In a hand-held dispenser this piece carries the thumb's push from a button down to the drive, and passes a dial's rotation to a square shaft. Heights are above the drive's pushing face, at rest.

- Drive: ring face, 6.7 to 9.6 mm in diameter, at 0. Push up to 60 N, travel 8.5 mm down.
- Shaft: 4.5 mm square, one corner cut by 1.4 mm, reaching up to 10.5 mm; it does not move down.
- Fixed ledge: 10.5 mm hole, from 17.8 to 19.8 mm.
- Dial: bore 13.3 mm at 39 mm, slightly wider below. Two opposite keyways, 3.4 and 4.9 mm wide at the bottom, end at 33.2 mm and must stop the piece from lifting out. Torque 0.3 N·m.
- Button: seats at 53 mm; socket 11.2 mm across, 6 mm deep, open at the top to a hollow 2.4 mm high, with a flat 5.1 mm from the axis. It must come off by a firm pull.
- 10,000 a year.

The button has to snap on and pull off, so I want a tough plastic with some give: moulded nylon. Two fingers, 3 mm wide and about 1 mm thick, rise through the button's socket and catch over it by 0.4 mm in the middle and, being flat in a round socket, by 0.62 mm at their corners. Bent by 0.62 mm over 6 mm they strain by about 2.7 %, which nylon stands.

The lower part is at most 10 mm across, to pass the ledge. At 29 mm it steps out to 13.2 mm to fill the dial's bore. After the full stroke the step is still 0.7 mm above the ledge.

Two keys, 3 and 4.5 mm wide, stand on the step. Their unequal widths allow only one way in. Their tops stand 0.2 mm below the keyways' ends, which stop the stem from lifting out.

The square socket is only 8 mm deep. Above it a round bore of 6.6 mm, widening upward, clears the shaft's corners through the whole stroke and cores out the piece.

The part in FreeCAD (millimetres):

```python
"""Button stem."""

import FreeCAD as App
import Part
from FreeCAD import Vector
from math import radians, sqrt, tan

DRAFT = 0.6
STROKE = 8.5
RESERVE = 0.5
KEY_WIDTHS = (3, 4.5)
KEY_HEIGHT = 4
KEY_REACH = 1.3
SOCKET_DEPTH = 8
STEM_R = 6.6
SPIGOT_R = 5.5
SPIGOT_FLAT = 5
SPIGOT_HEIGHT = 6
FINGER_HALF, FINGER_Y, FINGER_BARB, FINGER_RAMP = 1.5, 5.25, 0.7, 0.35
BUTTON_Z = 189.5
STEP_Z = 165.5
SQUARE = 4.5
KEY_CORNER = 1.4
PAWL_TIP = (4.35, -12.3)
CARRIER_ROOF = 2
CARRIER_DROP = 4.2
CARRIER_HUB = 7
TOP_TOOTH_Z = 102


def lean(length, angle=DRAFT):
    return length * tan(radians(angle))


STROKE_END = TOP_TOOTH_Z + RESERVE  # heights in the whole dispenser, like BUTTON_Z and STEP_Z; they lead to STEM_Z, the drive's pushing face, which is the part's zero
PAWL_Z = STROKE_END - PAWL_TIP[1] + STROKE
CARRIER_TOP = PAWL_Z + CARRIER_DROP + CARRIER_ROOF
STEM_Z = CARRIER_TOP + CARRIER_HUB


def polygon(points):
    """A closed wire through the points."""
    return Part.makePolygon(points + points[:1])


def keyed_square(size, corner=KEY_CORNER, z=0):
    """The shaft's section; its one cut corner keeps dial and shaft in phase."""
    h = size / 2
    return polygon([Vector(x, y, z) for x, y in
                    [(-h, -h), (h, -h), (h, h - corner), (h - corner, h), (-h, h)]])


def rectangle(x, length, width, z):
    """A rectangle centred on (x, 0)."""
    a, b = length / 2, width / 2
    return polygon([Vector(x - a, -b, z), Vector(x + a, -b, z), Vector(x + a, b, z), Vector(x - a, b, z)])


def drafted_box(x, length, width, z, height, angle=DRAFT):
    """A box on a rectangle at z; it narrows upward, or widens if the angle is negative."""
    inset = 2 * lean(height, angle)
    return Part.makeLoft([rectangle(x, length, width, z),
                          rectangle(x, length - inset, width - inset, z + height)], True, True)


collar, neck = STEP_Z - STEM_Z, BUTTON_Z - STEM_Z
top, socket = neck + SPIGOT_HEIGHT, SOCKET_DEPTH

profile = [(0, 0), (5 - lean(collar), 0), (5, collar), (STEM_R, collar), (STEM_R - lean(neck - collar), neck), (SPIGOT_R, neck),
           (SPIGOT_R - lean(SPIGOT_HEIGHT), top), (3.3 + lean(top - socket), top), (3.3, socket), (0, socket)]
stem = Part.Face(polygon([Vector(x, 0, z) for x, z in profile])).revolve(Vector(0, 0, 0), Vector(0, 0, 1), 360)

inset = lean(socket)
stem = stem.cut(Part.makeLoft([
    keyed_square(SQUARE + 0.3),
    keyed_square(SQUARE + 0.3 - 2 * inset, KEY_CORNER - (2 - sqrt(2)) * inset, socket),
], True, True))

# keys into the dial
keys = [drafted_box(side * STEM_R, 2 * KEY_REACH, width, collar, KEY_HEIGHT)
        for side, width in zip((1, -1), KEY_WIDTHS)]
stem = stem.multiFuse(keys).removeSplitter()

# a flat, and room for the fingers
stem = stem.cut(drafted_box(0, 2 * FINGER_HALF + 2, 14, neck, SPIGOT_HEIGHT, -DRAFT))
stem = stem.cut(drafted_box(SPIGOT_FLAT + 1, 2, 8, neck, SPIGOT_HEIGHT, -DRAFT))

# two fingers snap over the button's socket; a firm pull takes the button off for service
catch, barb = top + FINGER_RAMP, FINGER_Y + FINGER_BARB
profile = [(4.2, neck), (FINGER_Y, neck), (FINGER_Y, top), (barb, catch), (barb - 0.02, catch + 0.3),
           (FINGER_Y - 0.1, catch + 1.5), (4.3, catch + 1.5)]
finger = Part.Face(polygon([Vector(-FINGER_HALF, y, z) for y, z in profile])).extrude(Vector(2 * FINGER_HALF, 0, 0))
stem = stem.multiFuse([finger, finger.mirror(Vector(0, 0, 0), Vector(0, 1, 0))]).removeSplitter()

result = stem
Part.show(result)
```
